Under the left half of an aircraft's foreplane, a servo is reached through an opening that needs a removable cover. Sizes are in mm: x runs aft from the servo's shaft, and s outboard along the span from the elevator's inner end. The opening spans x ±60 and s −149 to 1. M5 nuts sit in the skin near x −108 and 158, s −159 and 93. The servo's lever reaches out through the skin: it is 77 long with an eye of 9 radius, swings ±25°, and with its fasteners takes s −11 to 16. From its eye a pushrod runs aft outside the skin to the elevator's horn at x 210. A teardrop fairing, slotted at its tail for the rod, is bonded onto the cover, where it spans about x −83 to 122 and is about 110 wide. Rain and 1.9 kPa of air pressure act on it. Thirty a year.

The cover is much larger than the opening because it also has to carry the fairing: about 290 mm along the airflow and 276 mm along the span. The fairing then comes off with it, and its bond is never disturbed. The pushrod must first be unscrewed from the elevator's horn: it is over 200 mm long and the lever's slot only 92 mm, so the cover is drawn off along the rod. The elevator's travel is checked once the rod is back on.

It is bakelite, 2 mm thick, cured between matched mould halves so that it follows the curve of the skin with a 0.04 mm gap.

A slot lets the lever through. At full travel the eye reaches 77 × sin 25° + 9 = 42 mm from the shaft, so the slot runs ±46 mm. Across the span it goes from −13 to 19 mm, which clears the fasteners by 2 mm or more.

Fourteen 6 mm holes take M5 screws round the rim, 12 mm in from the edges: four along each edge that follows the airflow, 89 mm apart, and five along each edge across it, 63 mm apart. The air load is only about 150 N, or 11 N a screw.

Four at the corners would hold that, but the sheet between them would be too limp. Where the air pulls outward, a strip across the 252 mm between such screws bows 5 × 0.0019 × 252⁴ / (384 × 10,000 × 2³/12) = 15 mm at 10 GPa, and still over 5 mm if all that lies in line with the fairing, about s −50 to 60, is taken as rigid, so the rim would gape in flight. Between screws 89 mm apart or less, a strip along the rim bows 0.2 mm. The middle, held all round, still swells by 0.05 × 0.0019 × 252⁴ / (10,000 × 2³) = 5 mm at most, which takes the fairing away from the lever and leaves the rim shut. Four screws on every edge would be stiff enough too, but one would sit at s 9, right behind the pushrod, where no straight driver reaches it. With five across the airflow, the nearest is about 20 mm to the rod's side.

The skin needs ten more M5 nuts to match, which are asked of its designer: near x −19 and 69 at both s −159 and 93, and near s −96, −33 and 30 at both x −108 and 158.

The part in CadQuery (millimetres):

```python
"""Inner elevator servo cover left.

Drawn where it sits in the aircraft: X aft, Y to starboard, Z up from the ground. The servo's shaft, level with the elevator's
inner end, is near (638, -384, 2399). The cover is turned about 15 degrees in plan, to lie square to the elevator's hinge.
"""

import math
import cadquery as cq

SKIN = 2
BOND, EDGE_BOND = 0.1, 0.04  # glue lines: between faces, and where a square-cut edge comes nearest to a sloping skin
CANARD = [
    (0, 150, 2436, 910, 2372, 100), (250, 250, 2420, 945, 2356, 98), (1400, 650, 2325, 1225, 2260, 88), (1700, 715, 2308, 1240, 2250, 80),
    (2100, 900, 2290, 1265, 2255, 52), (2350, 1080, 2285, 1290, 2268, 28), (2470, 1230, 2286, 1310, 2282, 1)]
CAMBER = 0.02
GORES = 32  # round one section
COVER_LAP, COVER_HOLE = 24, 6
SERVO_COVER = (290, 276)
PLATE_T = 3.04
FLAP_CHORD = 125
SERVO_X = 210
ROD_W = 10
INNER_ELEVATOR = (330, 625)  # root and tip
AFT, RIGHT, UP = cq.Vector(1, 0, 0), cq.Vector(0, 1, 0), cq.Vector(0, 0, 1)


def pairwise(items):
    return zip(items, items[1:])


def eased(rows, step, turn):
    """More rows, at most `step` and `turn` degrees apart, on curves through the given ones that never overshoot them."""
    gaps = [math.hypot(b[0] - a[0], b[1] - a[1]) for a, b in pairwise(rows)]
    rates = [[(v - u) / h for u, v in zip(a, b)] for a, b, h in zip(rows, rows[1:], gaps)]
    inner = [[3 * (g + h) / ((2 * h + g) / p + (h + 2 * g) / q) if p * q > 0 else 0 for p, q in zip(a, b)] for a, b, g, h in zip(rates, rates[1:], gaps, gaps[1:])]
    slopes, out = [rates[0], *inner, rates[-1]], []
    for k, h in enumerate(gaps):
        bend = max(sum(abs(math.atan2(end[i], end[0]) - math.atan2(rates[k][i], rates[k][0])) for end in slopes[k:k + 2]) for i in range(len(rows[k]))[1:4])
        count = math.ceil(max(h / step, math.degrees(bend) / turn))
        for t in (i / count for i in range(count)):
            out.append([(1 + 2 * t) * (1 - t) ** 2 * a + t * (1 - t) ** 2 * h * p + t * t * (3 - 2 * t) * b + t * t * (t - 1) * h * q
                        for a, b, p, q in zip(rows[k], rows[k + 1], slopes[k], slopes[k + 1])])
    return [*out, list(rows[-1])]


def both_sides(rows):
    return [(-r[0], *r[1:]) for r in rows[:0:-1]] + list(rows)


def grown(rings, offset):
    """Flat sections, with their surface `offset` further out."""
    out = []
    for ring, before, after in zip(rings, rings[:1] + rings, rings[1:] + rings[-1:]):
        ways = [(b - a).normalized() for a, b in pairwise(ring)]
        ways = [ways[0], *ways, ways[-1]]
        across_ring = ways[len(ways) // 4].cross(ways[len(ways) // 2])
        normals = [((u + v).cross(across_ring), (u + v).cross(b - a).normalized()) for (u, v), a, b in zip(pairwise(ways), before, after)]
        out.append([p + flat * (offset / flat.dot(normal)) for p, (flat, normal) in zip(ring, normals)])
    return out


def halves(rings):
    middle = len(rings[0]) // 2
    return [ring[:middle + 1] for ring in rings], [ring[middle:] for ring in rings]


def stretch(net, first, last):
    """Those sections of the net that cover the stretch from `first` to `last`."""
    stations = [round(ring[0].y) for ring in net]
    return net[max(sum(y <= first for y in stations) - 1, 0):sum(y < last for y in stations) + 1]


def foil_point(row, s, side):
    """The point at a share s of the chord, on the upper (1) or lower (-1) side. NACA four-digit thickness."""
    y, x0, z0, x1, z1, thick = row
    half = 5 * thick * (0.2969 * math.sqrt(s) - 0.126 * s - 0.3516 * s ** 2 + 0.2843 * s ** 3 - 0.1036 * s ** 4) + s * BOND / 2
    return cq.Vector(x0 + s * (x1 - x0), y, z0 + s * (z1 - z0) + 4 * CAMBER * (x1 - x0) * s * (1 - s) + side * half)


def foil_ring(row, gores):
    """From the trailing edge along the lower side and back along the upper; the gores narrow toward the nose."""
    return [foil_point(row, (t * (0.35 + 0.65 * t)) ** 2, math.copysign(1, j)) for j in range(-gores // 2, gores // 2 + 1) for t in [abs(2 * j / gores)]]


def facets(net):
    """The corners of each face of a net; a twisted one folds outward."""
    for (a, b), (d, c) in (cell for rings in pairwise(net) for cell in zip(*map(pairwise, rings))):
        normal = (c - a).cross(d - b)
        twist = normal.dot(b - a)
        parts = [(a, b, c, d)] if abs(twist) <= 1e-7 * normal.Length else [(a, b, d), (b, c, d)] if twist > 0 else [(a, b, c), (a, c, d)]
        yield from (corners for part in parts if len(corners := [p for k, p in enumerate(part) if p != part[k - 1]]) > 2)


def panels(net):
    return [cq.Face.makeFromWires(cq.Wire.makePolygon(corners, close=True)) for corners in facets(net)]


def rim_of(net):
    return net[0] + [ring[-1] for ring in net[1:-1]] + net[-1][::-1] + [ring[0] for ring in net[-2::-1]]


def walled(face, back):
    """The solid between two nets."""
    return cq.Solid.makeSolid(cq.Shell.makeShell(panels(face) + panels(back) + panels([rim_of(face), rim_of(back)])))


CANARD_ROWS = eased(both_sides(CANARD), 400, 8)


def canard(offset):
    return halves(grown([foil_ring(row, GORES) for row in CANARD_ROWS], offset))


def crossing(line, way, level):
    """Where a line of corners first reaches that level along `way`, or else its start."""
    return next((a + (b - a) * (g / (g - h)) for (a, g), (b, h) in pairwise([(p, p.dot(way) - level) for p in line]) if g * h <= 0), line[0])


def section_of(net, y):
    return [crossing(line, RIGHT, y) for line in zip(*net)]


def hinge_line():
    """The elevator's frame: z along the hinge from its driven end, x aft, y the side of the horn."""
    ends, edges = [], []
    for span in INNER_ELEVATOR:
        lower, upper = (section_of(net, span) for net in canard(0))
        low, high = (crossing(side, AFT, lower[0].x - FLAP_CHORD) for side in (lower, upper))
        ends.append((low + high) * 0.5)
        edges.append(lower[0])
    axis, aft = (ends[1] - ends[0]).normalized(), edges[0] - ends[0] + edges[1] - ends[1]
    return cq.Plane(ends[0], aft - axis * aft.dot(axis), axis)


def screw_seat(net, near):
    """The point and outward normal of a skin's inner face over `near`, moved clear of the gore's edges."""
    net = stretch(net, near.y, near.y)
    line = [p.x - near.x for p in section_of(net, near.y)]
    k, (low, high) = next((k, sorted(ends)) for k, ends in enumerate(pairwise(line)) if ends[0] * ends[1] <= 0)
    margin = min(COVER_LAP / 3, (high - low) / 2)
    near = near + AFT * min(max(0, low + margin), high - margin)
    for corners in facets([ring[k:k + 2] for ring in net]):
        if len({(a - near).cross(b - near).z > 0 for a, b in pairwise(corners + corners[:1])}) == 1:
            normal = (corners[1] - corners[0]).cross(corners[2] - corners[0])
            return near + UP * ((corners[0] - near).dot(normal) / normal.z), (normal * -normal.z).normalized()


frame = hinge_line()

# The screws stand round the cover's rim, which follows them outward
plane = cq.Plane(frame.toWorldCoords((25 - SERVO_X, 40, -33)), frame.xDir - UP * frame.xDir.z, UP * -1)
long, wide = SERVO_COVER
screws = (4, 5)  # with five across the airflow, no screw sits behind the pushrod
grid = [(i / (screws[0] - 1) - 0.5, j / (screws[1] - 1) - 0.5) for i in range(screws[0]) for j in range(screws[1])]
spots = [plane.toWorldCoords((u * (long - COVER_LAP), v * (wide - COVER_LAP), 0)) for u, v in grid if 0.5 in (abs(u), abs(v))]
skin_net = canard(0)[0]
seats = [screw_seat(skin_net, spot) for spot in spots]
places = [plane.toLocalCoords(p) for p in spots + [point for point, _ in seats]]
outline = (
    cq.Workplane(plane)
    .box(round(2 * max(abs(p.x) for p in places)) + COVER_LAP, round(2 * max(abs(p.y) for p in places)) + COVER_LAP, 800)
    .edges("|Z")
    .fillet(10)
)

# The cover lies `inner` further out than the skin's inner face
inner = SKIN + EDGE_BOND
bounds = outline.val().BoundingBox()
face, back = (stretch(canard(offset)[0], bounds.ymin - 5, bounds.ymax + 5) for offset in (inner + SKIN, inner))
cover = cq.Workplane(obj=walled(face, back)).intersect(outline, clean=False)

# The slot for the servo's lever
x0, x1, z0, z1 = -SERVO_X - 46, -SERVO_X + 46, -PLATE_T - 10, ROD_W + 9
corners = [frame.toWorldCoords((x, 40, z)) for x, z in ((x0, z0), (x1, z0), (x1, z1), (x0, z1))]
lever_slot = (
    cq.Workplane("XY", origin=(0, 0, frame.origin.z - 300))
    .polyline([(p.x, p.y) for p in corners])
    .close()
    .extrude(600)
)
cover = cover.cut(lever_slot, clean=False)

for point, normal in seats:
    screw_hole = cq.Solid.makeCylinder(COVER_HOLE / 2, SKIN + 3, point + normal * (inner + SKIN + 1), normal * -1)
    cover = cover.cut(cq.Workplane(obj=screw_hole), clean=False)

# Drawn to starboard, the cover is mirrored to the left
result = cover.mirror("XZ")
```
